On the front of a robot's elbow, the tool's own leads plug in: two signal sockets and one air union, all with M22 × 1.5 threads. They need a carrier over an opening in the casting, 116 wide and 96 high with 10 mm corners. From the centre of that opening, four M6 threads lie at ±68 across and ±58 up. Each fitting has a 28 mm hexagon in front and a lock nut behind, 27 across flats. Fitters connect and disconnect them by hand, with gloves on, and hoses tug at them while the arm moves. Weld spatter lands here. One serves each robot, 1,500 a year.

I use a flat laser-cut plate, 154 × 134 in 4 mm S235, painted all over. It overlaps the opening by 19 all round, which leaves 9 mm from each M6 screw's centre to the edge. At 4 mm it stays stiff when a hose pulls, and the lock nuts clamp it directly, so it needs no threads.

The three 22.5 mm holes stand in a triangle: two at 15 across and 24 above and below the middle, one at 35 to the other side. The closest pair is 48 apart. The hexagons measure 32 over their corners, so nearly 16 mm stay free between them for fingers or a spanner.

The nuts behind must clear the casting. The outermost reaches 35 + 16 = 51 from the centre, inside the opening's 58, and the upper and lower ones reach 40 of 48. The fittings can therefore be fixed at the bench and the plate screwed on complete.

CAD program (OpenSCAD, mm):

```openscad
// Tool plate.

$fn = 96;

CLEAR_6 = 6.6;
PANEL_THICK = 4;
SOCKET_HOLE = 22.5;
TOOL_SOCKETS = [[15, 24], [15, -24], [-35, 0]];
TOOL_PLATE_SCREWS = corners(136, 116);
thickness = PANEL_THICK;
holes = [[TOOL_PLATE_SCREWS, CLEAR_6], [TOOL_SOCKETS, SOCKET_HOLE]];

function corners(width, height, centre = [0, 0]) =
    [for (s = [[-1, -1], [1, -1], [1, 1], [-1, 1]])
        [centre[0] + s[0] * width / 2, centre[1] + s[1] * height / 2]];

module oblong(u0, u1, v0, v1, radius) {
    offset(r = radius)
        offset(delta = -radius)
            translate([u0, v0])
                square([u1 - u0, v1 - v0]);
}

module rod_z(d, z0, z1, spot = [0, 0]) {
    translate([spot[0], spot[1], z0])
        cylinder(d = d, h = z1 - z0);
}

difference() {
    linear_extrude(thickness)
        oblong(-77, 77, -67, 67, 5);

    for (hole = holes)
        for (spot = hole[0])
            rod_z(hole[1], -1, thickness + 1, spot);
}
```
